Three of these hubs sit in a row on a fixed ceramic axle, 2 mm in diameter, in a vacuum gauge's contact unit. The outer two each carry a live contact arm and turn with it; the middle one keeps the two circuits apart. The row has 21 mm between a plastic face at the rear and a live metal stud at the front.

An arm's root is curled to 4 mm inside diameter and is 5.4 mm wide. Round each arm lie its spiral spring and the curled end of a feed strip, which reach out to 8.4 mm from the axle's centre; from there the strip runs down to its terminal. A driving pin passes at 9.8 mm. Arms and stud may differ by 380 V; leave at least 6 mm of surface between them.

The spring turns the arm with as little as 0.017 N·mm, and hub and arm together weigh up to 1.5 g on the horizontal axle, so friction counts. Clean air, -60 to +60 °C. Yearly need: 30,000.

Each hub is a sleeve for the arm with a disc as a barrier, moulded in one piece from flame-retardant PBT-GF30 V0.

The sleeve is 4 mm in diameter and 5.9 mm long, enough for the 5.4 mm curl. The disc is 17 mm across. It covers the spring and the feed strip's curled end, which reach 8.4 mm radius, and stays 1.3 mm inside the driving pin's path. Sleeve wall and disc are both 0.9 mm thick, so they cool alike.

The hub is 6.8 mm long. Three take 20.4 of the 21 mm, and the 0.6 mm left over keeps them from binding. The shortest surface path from the front arm to the stud leads round the sleeve's rear end and through the bore: 0.2 + 0.9 + 6.8 = 7.9 mm.

The bore is 2.2 mm, loose on the axle. With a friction of 0.3, a 1.5 g arm costs 0.015 N x 0.3 x 1 mm = 0.0045 N·mm, about a quarter of the weakest spring torque.

CAD program (OpenSCAD, mm):

```openscad
// Insulating hub.

$fn = 96;

HUB_PLAY = 0.2;
DISC_D = 17;
DISC_T = 0.9;
HUB_R = 2;
HUB_PITCH = 7;
AXLE_D = 2;

bore = AXLE_D + 0.2;
height = HUB_PITCH - HUB_PLAY;
eps = 0.01;

difference() {
    union() {
        cylinder(h = height - DISC_T + eps, r = HUB_R);
        translate([0, 0, height - DISC_T])
            cylinder(h = DISC_T, d = DISC_D);
    }
    translate([0, 0, -eps])
        cylinder(h = height + 2 * eps, d = bore);
}
```
